- A robot pedestal is a square steel column welded to a foot plate. This piece braces the plate against the column's front and back.
- Datum: the corner where the column's face meets the top of the foot plate.
- The foot plate runs 153 mm out from the face. M16 bolts hold it down 103 mm out; the nearest is 33 mm to the side of the gusset's outer face, and its head needs a socket.
- At each column corner, a wing of the face plate runs out sideways: 138 mm long, 35 mm high at its toe and 444 mm at the column.
- Load: 4,900 N·m of overturning in an emergency stop. Over bolt rows 640 mm apart that is 7.7 kN, or 3.8 kN on each of two gussets, up or down.
- People work beside it; edges must not cut.
- Yearly need: 1,600.

With 3.8 kN at 103 mm the gusset carries 391 N·m. Over its 419 mm height in 10 mm plate that is under 2 MPa, so strength doesn't set its size. Its job is to keep the foot plate flat out to the bolts.

I therefore let it match the wings at the corner: 138 mm long, with a 35 mm toe. This passes the bolt line by 35 mm. It stops at 419 mm, 25 mm below the wing's top, and ends 10 mm wide there, so there is no feather edge to burn away in welding.

It is a flat laser-cut piece of mild steel S235 with straight sides. The plate stands 33 mm from the bolt's axis, which leaves room for a socket. The outline is ground 0.5 mm x 45° on both faces, which makes it safe to touch and helps the paint hold on the edges.

The model, in CadQuery:

```python
"""Pedestal gusset, drawn lying flat: x runs out from the column's middle and y up from the floor, so the brief's datum corner is at x = 217, y = 240."""

import cadquery as cq

EDGE_BREAK = 0.5  # plates too large to tumble have their cut edges ground
BEAM = (100, 150, 5)
SKID_CLEAR = 30
SKID_TOP, PLATE = SKID_CLEAR + BEAM[1], 30
COLUMN_FOOT = SKID_TOP + 2 * PLATE
COLUMN_HALF = 217
WALL = 10
WING_REACH, WING_HEIGHT, WING_TOE = 355, 444, 35

blank = (
    cq.Workplane("XY")
    .polyline([
        (COLUMN_HALF, COLUMN_FOOT),
        (WING_REACH, COLUMN_FOOT),
        (WING_REACH, COLUMN_FOOT + WING_TOE),
        (COLUMN_HALF + WALL, COLUMN_FOOT + WING_HEIGHT - 25),
        (COLUMN_HALF, COLUMN_FOOT + WING_HEIGHT - 25),
    ])
    .close()
    .extrude(WALL)
)

result = blank.faces("|Z").edges().chamfer(EDGE_BREAK)
```
